Job: close the top of a filter cartridge, press on its seal, and carry a relief valve that opens when the cartridge clogs. Diameters are on the common axis.

- Below: a rubber ring, 222 to 238 mm, pushes up with 2.9 kN. Gas inside it adds up to 1.8 kN. The plate may bend 0.5 mm at most between centre and seal.
- Centre: a steel valve guide is fixed in for good, with a 19.0 mm spigot and a 21.8 mm shoulder on top. It takes the clamping force.
- Above: the valve's rubber ring, 90 to 96 mm, seats on the plate. The valve disc lifts 8 mm, and 540 m³/h must pass from below.
- Below, four steel fins are fixed on between 66 and 99 mm radius.
- Clean gas rises outside the plate; keep within 300 mm diameter.
- Oily air to 80 °C. 300 a year.

Stiffness decides the thickness. Treated as a solid disc held at the centre, with all 4.7 kN at the seal's 115 mm radius, 8 mm of steel bends about 0.3 mm. The ports take some stiffness away, so the bending has to be measured against the 0.5 mm limit. Bending goes with the cube of thickness, so 5 mm plate would give 1.3 mm and the seal would lose most of its squeeze.

The plate is laser cut from S235, which welds to guide and fins, then deburred and zinc plated after welding. Its 260 mm diameter covers the seal with 11 mm to spare.

Six 20 mm ports on a 64 mm circle open 1,885 mm². That is less than the 2,260 mm² under the lifted disc, so the ports set the flow. They end at 42 mm radius, inside the valve's ring. About 12 mm of steel remains between ports and round the 19.4 mm centre hole.

The model, in CadQuery:

```python
"""Top plate."""

import cadquery as cq

SEAT_D = 260
TOP_T = 8
RELIEF_PCD, RELIEF_HOLE, RELIEF_HOLES = 64, 20, 6
GUIDE_HOLE = 19.4

result = (
    cq.Workplane("XY")
    .circle(SEAT_D / 2)
    .circle(GUIDE_HOLE / 2)
    .polarArray(RELIEF_PCD / 2, 0, 360, RELIEF_HOLES)
    .circle(RELIEF_HOLE / 2)
    .extrude(TOP_T)
)
```
